- Keeps two 7.5 kg battery packs in a rack case; opens only with a tool. It must not show up behind a slotted black cover.
- Datum: middle of the case's lower front edge; x right, y back, z up.
- Case: 433 wide, floor top z 1.2, cover underside z 85.3; the floor may sag 0.5. Jambs at y 30 with M3 threads at x ±210, z 28.85/57.65.
- Behind: trays from y 31.9, with nothing below z 4.5 or above z 75.5 until y 38; inner sheets from y 42. Rubber pads at x ±194, z 43 press on the packs, up to 75 N each.
- Snap-on cover in front: two hooks at x -208.5, gripping edges at z 16.45 and 70.05; a blade 2 x 16 at x -184, z 43.25; two pegs, tapering from 2.4 thick at the root to 1.85 at the door, that swing between x 98 and 108, at z 25.25 and 68.45.
- Right bezel: M3 screws at x 127.5/183.5, z 23.25/63.25. A finger must reach its badge at x 155.5, z 43.25.
- Air passes to the left pack. 4,000 a year.

I make a shallow channel from 1.2 mm steel, 428 x 82 mm, with 9 mm flanges turned back along top and bottom to stiffen it. At 82 mm it clears floor and cover by 1.05 mm each, so a floor that sags 0.5 mm doesn't trap it. The flanges end at y 37.8, before the inner sheets, and pass under and over the trays with at least 1.05 mm to spare, or 0.55 mm if the floor sags.

The packs press at x ±194, only 16 mm from the screws at ±210, so little of their force bends the wide middle.

The cover's features become slots: 7.6 x 5 mm for the hooks, 4 x 16.4 for the blade, and 10 x 2.4 for the pegs, long enough for their swing. A 24 mm hole lets a finger through to the badge. Twenty-six slots of 20 x 5 mm pass air on the left.

The bezel's screws go into drawn M3 collars, which stand 1.1 mm out behind and leave the trays 0.8 mm.

All openings are punched before bending. Black powder coat follows, with the threads and the seats of the door's screws masked, so that the door is earthed.

The part in FreeCAD (millimetres):

```python
"""Battery door. A channel that is screwed to both jambs and keeps the cartridges in."""

import FreeCAD as App
import Part
from FreeCAD import Vector

WIDTH = 433
HEIGHT = 86.5
SIDE, MID = WIDTH / 2, HEIGHT / 2
FRONT = 30  # depth of the bezels
T = 1.2
BEND_R = 1.2
CORNER = BEND_R + T
M3 = 3
M3_CLEAR = 3.4
COLLAR_H = 1.1
BAY_X = 103
DOOR_Y, DOOR_X, DOOR_H = FRONT - T, 214, 82
DOOR_FLANGE, DOOR_SCREW_X, FINGER_D = 9, 210, 24
VENT_L = 20
VENT_W = 5
VENT_PITCH = 9
SPLIT_X, SPLIT_GAP = 112, 0.2
GRILLE_X = (-SIDE, SPLIT_X - SPLIT_GAP / 2)
WALL = 2
COLUMN_PITCH = 15.5
ROW_PITCH = 7.2
PEG_Y = (-3.5 * ROW_PITCH, 2.5 * ROW_PITCH)
PEG_T = 2.4
PEG_SLOT_X, PEG_SLOT_L = 103, 10  # room for the grille's swing
ARM_X = -208.5
CATCH_Y = 26.8
CATCH_W = 5
CATCH_L = 7.6
RIB_X = sum(GRILLE_X) / 2 - 8.5 * COLUMN_PITCH
BLADE_W = 16
LOGO_X = 155.5
WELL_PITCH = (56, 40)
BOTH = (-1, 1)
DOOR_SCREWS = [(hand * DOOR_SCREW_X, MID + end * 2 * ROW_PITCH) for hand in BOTH for end in BOTH]
BEZEL_SCREWS = [(LOGO_X + hand * WELL_PITCH[0] / 2, MID + end * WELL_PITCH[1] / 2) for hand in BOTH for end in BOTH]


def cylinders(places, d, depth=T):
    """Cylinders from the door's outside toward the back, at each (x, z)."""
    return [Part.makeCylinder(d / 2, depth, Vector(x, DOOR_Y, z), Vector(0, 1, 0)) for x, z in places]


def window(x, z, length, height):
    """A rectangular opening through the sheet, centred on (x, z)."""
    return Part.makeBox(length, T, height, Vector(x - length / 2, DOOR_Y, z - height / 2))


def vent(x, z):
    """An upright slot through the sheet, centred on (x, z)."""
    r = VENT_W / 2
    h = VENT_L / 2 - r
    a = Vector(x + r, DOOR_Y, z + h)
    b = Vector(x - r, DOOR_Y, z + h)
    c = Vector(x - r, DOOR_Y, z - h)
    d = Vector(x + r, DOOR_Y, z - h)
    outline = [
        Part.Arc(a, Vector(x, DOOR_Y, z + h + r), b),
        Part.LineSegment(b, c),
        Part.Arc(c, Vector(x, DOOR_Y, z - h - r), d),
        Part.LineSegment(d, a),
    ]
    return Part.Face(Part.Wire([line.toShape() for line in outline])).extrude(Vector(0, T, 0))


low = MID - DOOR_H / 2
door = Part.makeBox(2 * DOOR_X, DOOR_FLANGE, DOOR_H, Vector(-DOOR_X, DOOR_Y, low))
door = door.cut(Part.makeBox(2 * DOOR_X, DOOR_FLANGE - T, DOOR_H - 2 * T, Vector(-DOOR_X, FRONT, low + T)))
for y, radius in ((FRONT, BEND_R), (DOOR_Y, CORNER)):
    bends = [e for e in door.Edges if e.Length > 2 * DOOR_X - 0.01 and abs(e.CenterOfMass.y - y) < 0.01]
    door = door.makeFillet(radius, bends)

# drawn collars, tapped M3
door = door.fuse(cylinders(BEZEL_SCREWS, M3 + T, T + COLLAR_H)).removeSplitter()

openings = cylinders(DOOR_SCREWS, M3_CLEAR)
openings += [window(ARM_X, MID + end * (CATCH_Y - CATCH_W / 2), CATCH_L, CATCH_W) for end in BOTH]
openings += [window(PEG_SLOT_X, MID - y, PEG_SLOT_L, PEG_T) for y in PEG_Y]
openings.append(window(RIB_X, MID, 2 * WALL, BLADE_W + 0.4))
openings += cylinders([(LOGO_X, MID)], FINGER_D)  # a finger pushes the logo plate out through it
for column in range(13):  # vents
    for end in BOTH:
        openings.append(vent(-BAY_X + (column - 6) * VENT_PITCH, MID + end * (VENT_L + VENT_W) / 2))
openings += cylinders(BEZEL_SCREWS, M3, T + COLLAR_H)
door = door.cut(openings)

result = door
Part.show(result)
```
